Every shaft of a micro servo is placed by this frame, clamped between two covers. Millimetres from the middle of the base, x toward the output, z up.

- Covers: top rim 24×9 at z 11.5, bottom at z 2.4; walls 0.7, posts filling 2.3 square at each corner. Screws 1.0 at (±10.85, ±3.35).
- Motor: 6.0 can, x −8.35, face z 8.8, 0.46 mN m; pinion 5.48 across, down to z 4.8. Two 0.4 leads run to the board.
- Pins, 0.8: x −2.36 from z 4.0; x 2.06 from z 4.5. Lowest gears start at z 5.2 and 6.2; wheels 7.28 across.
- Output gear: x 6.7, underside z 12.0. Its 1.0 shaft, loaded 16 N sideways, enters a 6×6×2.5 sensor, top z 5.0.
- Board: top z 2.5, 6.8 wide.
- Damp air; 300,000 a year; core pins hold 0.01, other mould faces 0.02.

Gear centres matter most, so the motor seat, both pin seats and the output's lower bearing all open upward and come from one half of the mould. PA6 is tough at these wall thicknesses, but it swells in damp air, and the motor seat allows for that. Three ribs grip the can by 0.08 mm, and two pockets 2 mm deep take adhesive that stops it turning if the grip is lost.

The can rests on a ledge with a 5.6 mm hole, which lets the 5.48 mm pinion through. The pins press into 0.78 mm bores, and the tops of their bosses are the gears' thrust faces.

A 3 mm pedestal carries the output gear. Ribs tie it to three walls, and it is cut back where the wheels pass. Its top 2 mm is bored 1.02 mm as the bearing; below that the bore widens. Ribs underneath grip the sensor on four sides. Two 0.9 mm channels keep the motor leads out of the gears, and four dowels fit the corners of the top cover.

CAD program (build123d, mm):

```python
"""Middle case."""

from math import atan, cos, radians, sin, tan
from build123d import *

length, width = 24, 9
seam_low = 2.4
seam_high = 11.5
step_z = 21.7
corner_r = 0.5
edge_r = 0.3
seam_break = 0.08
draft_angle = 0.5
wall, deck_wall, inner_r, post_r = 0.7, 0.8, 0.2, 0.9
stand_off = 0.15
dowel_d, dowel_height, dowel_play = 0.8, 1.0, 0.01
lead_in, small_lead_in = 0.3, 0.1
seam_inset = (seam_high - seam_low) * tan(radians(draft_angle))
ceiling_z = step_z - deck_wall
screw_inset = 1.15
clear_d = 1.15
screw_x, screw_y = length / 2 - screw_inset, width / 2 - screw_inset
post_x = screw_x - screw_inset
pressure_angle = 20
centre_extra = 0.02
fine_pinion, fine_wheel = (0.2, 9, 0.45, 0.95, 1.3, 0), (0.2, 35, -0.45, 1.15, 1.2, 0.015)
motor_teeth, wheel1 = (0.2, 24, 0.8, 0.9, 1.35, 0.01), fine_wheel
pinion1, wheel2 = fine_pinion, fine_wheel
pinion4, wheel5 = (0.3, 8, 0.5, 0.9, 1.2, 0), (0.3, 22, -0.05, 1.1, 1.15, 0)


def centre_distance(pinion, wheel):
    """Of two shifted gears, with the allowance for moulded teeth."""
    alpha = working = radians(pressure_angle)
    count = pinion[1] + wheel[1]
    involute = tan(alpha) - alpha + 2 * tan(alpha) * (pinion[2] + wheel[2]) / count
    for _ in range(100):
        working = atan(involute + working)
    return pinion[0] * count / 2 * cos(alpha) / cos(working) + centre_extra


output_x = 6.7
pin2_x = output_x - centre_distance(pinion4, wheel5)
pin1_x = pin2_x - centre_distance(pinion1, wheel2)
motor_x = pin1_x - centre_distance(motor_teeth, wheel1)  # the motor's axis
well_z, thrust_pad, end_play, wheel_gap, tip_gap = 5.0, 0.15, 0.05, 0.3, 0.12
face1 = 0.7
face2 = 0.7
face3 = 1.4
face4 = 2.8
gear1_z = well_z + thrust_pad + end_play
gear2_z = gear1_z + face1 + wheel_gap
gear3_z = gear2_z + face2 + wheel_gap
gear4_z = gear3_z + face3 + wheel_gap
output_z = gear4_z + face4 + wheel_gap
floor_z, under_well_z = well_z + wall, well_z - wall
pin_d = 0.8
pin_boss_d = 2.0
seat_floor = 0.55
web = 0.6
pin1_z = 4.0
pin2_z = 4.5
running_play = 0.02
flat_press = 0.04
light_press = 0.02
rib_press = 0.08
pedestal_d = 3.0
lower_bearing = 2.0
bearing_relief = 0.1
motor_d = 6
motor_length = 12
motor_play, ledge_d, pinion_room_d, crush_rib_count, crush_rib_d = 0.1, 5.6, 6.0, 3, 0.8
glue_pocket_d, glue_pocket_depth, glue_pocket_angle = 1.0, 2.0, 80
motor_z = ceiling_z - motor_play - motor_length
channel_d = 0.9
channel_r = 4.2
channel_angle = 52
pot_z = floor_z - wall
pot_size = 6
pot_height = 2.5
pot_rib_height = 1.1
pot_shaft_d = 1.0
board_thick = 0.8
board_z = pot_z - pot_height - board_thick
seat_length = 1.2
seat_y = 2.9
near_seat_x = -7.0
BASE = (Align.CENTER, Align.CENTER, Align.MIN)
TOP = (Align.CENTER, Align.CENTER, Align.MAX)


def level(z):
    return Plane.XY.offset(z)


def polar(r, angle):
    return r * cos(radians(angle)), r * sin(radians(angle))


def screw_places(z=0):
    return [(sx * screw_x, sy * screw_y, z) for sx in (-1, 1) for sy in (-1, 1)]


def channel_place(side):
    """Where a motor lead runs down through the middle case."""
    x, y = polar(channel_r, side * channel_angle)
    return motor_x + x, y


def tip_radius(teeth):
    module, count, shift, addendum, *_ = teeth
    return module * (count / 2 + shift + addendum)


def disc(d, flat=None):
    """A circle, or a D that measures flat from its back to its flat on +x."""
    with BuildSketch(mode=Mode.PRIVATE) as outline:
        Circle(d / 2)
        if flat:
            with Locations((flat - d / 2, 0)):
                Rectangle(d, d, align=(Align.MIN, Align.CENTER), mode=Mode.SUBTRACT)
    return outline.sketch


def rectangle(along, across):
    with BuildSketch(mode=Mode.PRIVATE) as outline:
        Rectangle(along, across)
    return outline.sketch


def case_outline(inset=0.0):
    with BuildSketch(mode=Mode.PRIVATE) as outline:
        RectangleRounded(length - 2 * inset, width - 2 * inset, corner_r)
    return outline.sketch


def room_outline(inset=0.0, x_from=-length, x_to=length):
    """The inside of the case between two stations, with a screw post in each corner."""
    with BuildSketch(mode=Mode.PRIVATE) as outline:
        Rectangle(length - 2 * (wall + inset), width - 2 * (wall + inset))
        with GridLocations(length, width, 2, 2):
            RectangleRounded(4 * screw_inset, 4 * screw_inset, post_r, mode=Mode.SUBTRACT)
        with Locations(((x_from + x_to) / 2, 0)):
            Rectangle(x_to - x_from, width, mode=Mode.INTERSECT)
        fillet([v for v in outline.vertices() if all(e.geom_type == GeomType.LINE for e in outline.edges() if e.distance_to(v) < 1e-6)], edge_r)
    return outline.sketch


def drafted(outline, z_from, z_to, end_r=0.0):
    """A prism of that outline, whose sides lean in from z_from on; end_r rounds the edges at z_to."""
    way = (0, 0, 1 if z_to > z_from else -1)
    with BuildPart(mode=Mode.PRIVATE) as prism:
        extrude(level(z_from) * outline, abs(z_to - z_from), dir=way)
        draft([f for f in prism.faces() if abs(f.normal_at().Z) < 0.5], Plane((0, 0, z_from), z_dir=way), draft_angle)
        if end_r:
            fillet(prism.faces().sort_by(Axis((0, 0, 0), way))[-1].edges(), end_r)
    return prism.part


def bore(d, z_mouth, z_end, mouth=small_lead_in):
    """The room of a round hole along z, with a lead-in at its mouth."""
    way = 1 if z_end > z_mouth else -1
    with BuildPart(mode=Mode.PRIVATE) as hole:
        with BuildSketch(Plane.XZ):
            Polygon((0, z_mouth), (d / 2 + mouth, z_mouth), (d / 2, z_mouth + way * mouth), (d / 2, z_end), (0, z_end), align=None)
        revolve(axis=Axis.Z)
    return hole.part


def gear_tray():
    """The room of the gears in the middle case, round at the motor's end."""
    with BuildSketch(mode=Mode.PRIVATE) as outline:
        add(room_outline(x_from=pin1_x))
        with Locations(((pin1_x + pin2_x) / 2, 0)):
            SlotCenterToCenter(pin2_x - pin1_x, width - 2 * wall)
    return drafted(outline.sketch, seam_high, well_z)


def pinion_room():
    """The room of the motor's pinion, under the ledge and open to below."""
    return drafted(disc(pinion_room_d), seam_low, motor_z - wall).moved(Location((motor_x, 0)))


def motor_seat():
    """The room of the motor can, with three crush ribs that centre it, a pocket on each side that keys its adhesive, and the hole in its ledge."""
    with BuildPart(mode=Mode.PRIVATE) as seat:
        add(bore(motor_d + motor_play, seam_high, motor_z, small_lead_in / 2))
        with BuildPart(mode=Mode.PRIVATE) as rib:
            Cylinder(crush_rib_d / 2, seam_high - motor_z - lead_in, align=BASE)
            chamfer(rib.faces().sort_by(Axis.Z)[-1].edges(), lead_in, small_lead_in)
        with Locations((0, 0, motor_z)), PolarLocations((motor_d - rib_press + crush_rib_d) / 2, crush_rib_count, 180):
            add(rib.part, mode=Mode.SUBTRACT)
        with Locations([polar((motor_d + motor_play) / 2, side * glue_pocket_angle) for side in (-1, 1)]):
            add(drafted(disc(glue_pocket_d), seam_high, seam_high - glue_pocket_depth))
        with Locations((0, 0, motor_z)):
            Cylinder(ledge_d / 2, wall, align=TOP)
    return seat.part.moved(Location((motor_x, 0)))


well_x, pedestal_z = pin1_x + tip_radius(wheel1) + tip_gap, output_z - end_play
dowel_x, dowel_y = post_x - dowel_d / 2 - dowel_play, width / 2 - wall - dowel_d / 2 - dowel_play
with BuildPart() as case:
    add(drafted(case_outline(), seam_high, seam_low))
    chamfer(case.faces().sort_by(Axis.Z)[0].edges(), seam_break)
    # gear tray, whose floor steps up beyond the first gear, and the lower room
    add(gear_tray(), mode=Mode.SUBTRACT)
    with Locations((well_x, 0, well_z)):
        Box((length - wall) / 2 - well_x, width - wall, floor_z - well_z, align=(Align.MIN, Align.CENTER, Align.MIN))
    add(drafted(room_outline(seam_inset), seam_low, under_well_z, inner_r), mode=Mode.SUBTRACT)
    add(drafted(room_outline(seam_inset, x_from=well_x + wall), seam_low, pot_z, inner_r), mode=Mode.SUBTRACT)
    # motor seat, and a channel on each side that keeps its leads from the gears
    add([motor_seat(), pinion_room()], mode=Mode.SUBTRACT)
    with Locations(channel_place(-1), channel_place(1)):
        add(bore(channel_d, seam_high, under_well_z), mode=Mode.SUBTRACT)
    # four dowels, snug in the corners between the top cover's walls and its screw posts; those in the tray stand on pilasters
    with Locations((post_x - wall / 2, 0)), GridLocations(0, width - 3 * wall, 1, 2):
        add(drafted(rectangle(2 * wall, 2 * wall), floor_z, seam_high))
    with BuildPart(mode=Mode.PRIVATE) as dowel:
        Cylinder(dowel_d / 2, dowel_height, align=BASE)
        chamfer(dowel.faces().sort_by(Axis.Z)[-1].edges(), 2 * small_lead_in)
    with Locations((0, 0, seam_high)), GridLocations(2 * dowel_x, 2 * dowel_y, 2, 2):
        add(dowel.part)
    # pin bosses, whose tops are the thrust faces of the first and second gear
    with Locations((pin1_x, 0, pin1_z - seat_floor)):
        Cylinder(pin_boss_d / 2, gear1_z - end_play - pin1_z + seat_floor, align=BASE)
    with Locations(Location((pin2_x, 0, pin2_z - seat_floor), 180)):
        add(extrude(disc(pin_boss_d, pin_boss_d / 2 + pin2_x - well_x), gear2_z - end_play - pin2_z + seat_floor, mode=Mode.PRIVATE))
    # pedestal, cut back for the wheels on pin 2 and ribbed to three walls: its top is the output gear's thrust face, its bore the lower bearing
    with Locations((output_x, 0)):
        add([drafted(disc(pedestal_d), floor_z, pedestal_z), drafted(rectangle(web, width - wall), floor_z, seam_high - stand_off)])
    with Locations(((output_x + (length - wall) / 2) / 2, 0)):
        add(drafted(rectangle((length - wall) / 2 - output_x, web), floor_z, seam_high - stand_off))
    with Locations((pin2_x + tip_radius(wheel2) + tip_gap - pedestal_d / 2, 0)):
        add(drafted(rectangle(pedestal_d + 2 * end_play, 2 * pedestal_d), pedestal_z, gear2_z - wheel_gap), mode=Mode.SUBTRACT)
    # ribs grip the potentiometer's body on its four sides and key it
    with BuildSketch(level(pot_z)), Locations((output_x, 0)):
        with GridLocations(pot_size - flat_press + wall, 0, 2, 1):
            Rectangle(wall, width - wall)
        with GridLocations(0, pot_size - flat_press + seat_length, 1, 2):
            Rectangle(web, seat_length)
    extrude(amount=-pot_rib_height)
    # ribs that the board bears on
    with Locations((near_seat_x, 0)), GridLocations(0, 2 * seat_y + wall + edge_r, 1, 2):
        add(drafted(rectangle(wall, wall + edge_r), under_well_z, board_z + board_thick))
    for x, mouth_z, end_z in ((pin1_x, gear1_z, pin1_z), (pin2_x, gear2_z, pin2_z)):
        with Locations((x, 0)):
            add(bore(pin_d - light_press, mouth_z - end_play, end_z, small_lead_in / 2), mode=Mode.SUBTRACT)
    with Locations((output_x, 0)):
        add(bore(pot_shaft_d + running_play, pot_z, pedestal_z, lead_in), mode=Mode.SUBTRACT)
    with Locations((output_x, 0, pot_z)):
        bearing_r = (pot_shaft_d + running_play) / 2
        Cone(bearing_r + bearing_relief / 2, bearing_r, pedestal_z - lower_bearing - pot_z, align=BASE, mode=Mode.SUBTRACT)
    with Locations(screw_places()):
        add(bore(clear_d, seam_low, seam_high), mode=Mode.SUBTRACT)

result = case.part
```
